An underwater pool cleaner is nose-heavy and needs lift at the front. The piece sits in a bay under the nose cover.

- Net lift in water: 3 N or more.
- Datum: the bay's floor, on the machine's centre plane, at the face of the bulkhead behind it.
- Room: 38 mm forward at the floor and 34 mm at the top, 113 mm to each side, 77 mm up.
- Two round pegs stand on the floor 19.5 mm forward and 55 mm to each side. They are 7.8 mm across at the foot, 7.4 at the top, and 20 mm high.
- A screw boss, 9 mm across and 12.5 mm high, stands on the centre plane 26.5 mm forward.
- It stays under water for hours at up to 3 m and must not soak it up.
- 30,000 a year, pushed in by hand.

Lift needs volume, so I fill most of the bay: 34 x 216 mm at the foot and 56.5 mm high. Less the draft and the holes, that is about 0.38 litres, or 3.7 N before the foam's own small weight. At 3 m the water presses with 0.3 bar, which would squeeze a soft foam and cost lift. So the foam must be a stiff one, such as expanded polypropylene of 60 g/l: it weighs 0.2 N, and even with 5% of its volume lost it leaves 3.3 N.

Closed-cell foam keeps water out even if its skin is cut, which a hollow moulding would not. It is moulded to shape, with 2° on the sides to release it.

Two holes, 7 mm at the mouth and 22 mm deep, are tighter than the pegs, so the foam grips them and needs no screws or glue. A slot 12 mm wide and 14 mm high runs right across the underside and clears the screw boss.

The part in CadQuery (millimetres):

```python
"""Front float, in the machine's coordinates: X forward, Y left, Z up, from the ground under the rear axle. The brief's datum lies at (267.5, 0, 107.5)."""

import cadquery as cq

DRAFT = 1
TUB_WALL = 3.5
HOOD_Z = 104
FRONT_FLOAT = (270, 304, 108, HOOD_Z + TUB_WALL, 164)  # x from, x to, half width, z from, z to
FLOAT_PEG_D, FLOAT_PEG_H, FRONT_PEGS = 7, 20, (287, 55)

x0, x1, half, z0, z1 = FRONT_FLOAT
middle = ((x0 + x1) / 2, 0, z0)
peg_x, peg_y = FRONT_PEGS

profile = cq.Sketch().rect(x1 - x0, 2 * half).vertices().fillet(5)
foam = cq.Workplane("XY", origin=middle).placeSketch(profile).extrude(z1 - z0, taper=2)

pegs = (
    cq.Workplane("XY", origin=(0, 0, z0))
    .pushPoints([(peg_x, peg_y), (peg_x, -peg_y)])
    .circle(FLOAT_PEG_D / 2)
    .extrude(FLOAT_PEG_H + 2, taper=DRAFT)
)
channel = cq.Workplane("XY", origin=middle).rect(x1 - x0 + 2, 12).extrude(14, taper=2)

result = foam.cut(pegs).cut(channel)
```
